A wire feeder's 100 W motor turns at 3,000 rpm with 0.32 N m, either way. Its pinion has to drive a C45 spur gear of module 1 with 64 teeth, 11 mm wide, on a centre distance of 40.5 mm.

The motor shaft is 8 mm thick, with a 3 mm cross hole 9.5 mm from the motor's mounting face, and ends 26 mm from that face. The gear's middle lies 20.5 mm from the face. A register on the motor stands out 2 mm round the shaft. The pinion goes in together with the motor through a 25 mm hole, and runs in a closed, greased room. Supply: 300 a year.

The centre distance fixes the count: 2 × 40.5 − 64 = 17 teeth. That is also about the fewest that a 20° hob cuts without undercutting them. The tip circle is 19 mm, so the pinion passes the 25 mm hole.

Each tooth meets the gear 3.8 times as often as a gear tooth does, so the pinion gets the harder steel: 42CrMo4 bought quenched and tempered, turned and then hobbed. The tooth force is only 0.32 / 0.0085 = 38 N, and no further hardening is called for.

The teeth are 12 mm wide against the gear's 11 mm, which allows for small errors in setting. A 14 mm boss reaches 16 mm from the teeth's middle, toward the motor. It is thinner than the 14.5 mm root circle, so the hob runs out over it, and it stops 2.5 mm short of the register.

The boss takes a 3 mm pin through the shaft, which drives in both directions. The hole is drilled in a jig, 11 mm from the teeth's middle.

The model, in build123d:

```python
"""Motor pinion. z = 0 is the teeth's middle, 20.5 mm from the motor's mounting face; +z points to the motor."""

import math
from build123d import *

X = Vector(1, 0, 0)
Z = Vector(0, 0, 1)
CUT = Mode.SUBTRACT
LEAD_IN = 0.5
SPUR_TEETH = (17, 64)
SPUR_W = 10
PINION_PIN = 11


def polar(r, angle):
    return r * math.cos(math.radians(angle)), r * math.sin(math.radians(angle))


def boss(point, way, d, length, mode=Mode.ADD):
    with Locations(Plane(point, z_dir=way)):
        Cylinder(d / 2, length, align=(Align.CENTER, Align.CENTER, Align.MIN), mode=mode)


def outline(*corners):
    """A sketch through corners (u, v) or (u, v, radius)."""
    points = [c[:2] for c in corners]
    if sum(a[0] * b[1] - a[1] * b[0] for a, b in zip(points, points[1:] + points[:1])) < 0:
        points.reverse()
    with BuildSketch(mode=Mode.PRIVATE) as sketch:
        Polygon(*points, align=None)
        for u, v, radius in (c for c in corners if len(c) == 3):
            fillet(sketch.vertices().sort_by_distance((u, v, 0))[0], radius)
    return sketch.sketch


def turned(*corners, place=Location(), mode=Mode.ADD):
    """Revolves a section about z; its corners are (diameter, z) or (diameter, z, chamfer)."""
    points, section = [Vector(c[0] / 2, c[1]) for c in corners], []
    for k, (corner, p) in enumerate(zip(corners, points)):
        sides = (points[k - 1], points[(k + 1) % len(points)])
        section += [p + (q - p).normalized() * corner[2] for q in sides] if len(corner) == 3 else [p]
    revolve(place * (Plane.XZ * outline(*((p.X, p.Y) for p in section))), Axis.Z.located(place), mode=mode)


def drilled(point, way, d, depth, lead_in=0.0):
    mouth = [(d + 2 * lead_in, 0), (d, lead_in)] if lead_in else [(d, 0)]
    turned((0, 0), *mouth, (d, depth), (0, depth), place=Location(Plane(point, z_dir=way)), mode=CUT)


def gear_teeth(module, teeth, width, helix=0.0, addendum=1.0):
    """Involute teeth of 20 degrees about z = 0, one of them on +x; each is thinned by a tenth of the module for backlash."""
    pitch_r, pressure = module * teeth / 2, math.radians(20)
    base, root, tip = pitch_r * math.cos(pressure), pitch_r - 1.25 * module, pitch_r + addendum * module

    def half(r):
        roll = math.acos(min(base / r, 1))
        return math.degrees((math.pi / 2 - 0.1) / teeth + math.tan(pressure) - pressure - math.tan(roll) + roll)

    twist = math.degrees(width * math.tan(math.radians(helix)) / pitch_r)
    start = max(base, root)
    flank, edges = (start, (2 * start + tip) / 3, tip), []
    for k in range(teeth):
        a = 360 * k / teeth - twist / 2
        up, down = ([polar(r, a + side * half(r)) for r in flank] for side in (-1, 1))
        feet = [polar(root, a + turn) for turn in (-half(root), half(root), 360 / teeth - half(root))]
        edges += [Edge.make_three_point_arc(*up), Edge.make_three_point_arc(up[2], polar(tip, a), down[2]), Edge.make_three_point_arc(*down), Edge.make_line(*feet[1:])]
        if base > root:
            edges += [Edge.make_line(feet[0], up[0]), Edge.make_line(down[0], feet[1])]
    face = Pos(0, 0, -width / 2) * Face(Wire(edges))
    add(Solid.extrude_linear_with_rotation(face, (0, 0, -width / 2), (0, 0, width), twist) if helix else Solid.extrude(face, Z * width))


def toothed(module, teeth, width, blank):
    if blank:
        Cylinder(module * (teeth + 2) / 2, width)
    else:
        gear_teeth(module, teeth, width)


blank = False

with BuildPart() as pinion:
    toothed(1, SPUR_TEETH[0], SPUR_W + 2, blank)
    boss((0, 0, 0), Z, 14, 16)
    drilled((0, 0, 16), -Z, 8, 30, LEAD_IN)
    drilled((7, 0, PINION_PIN), -X, 3, 14)

result = pinion.part
```
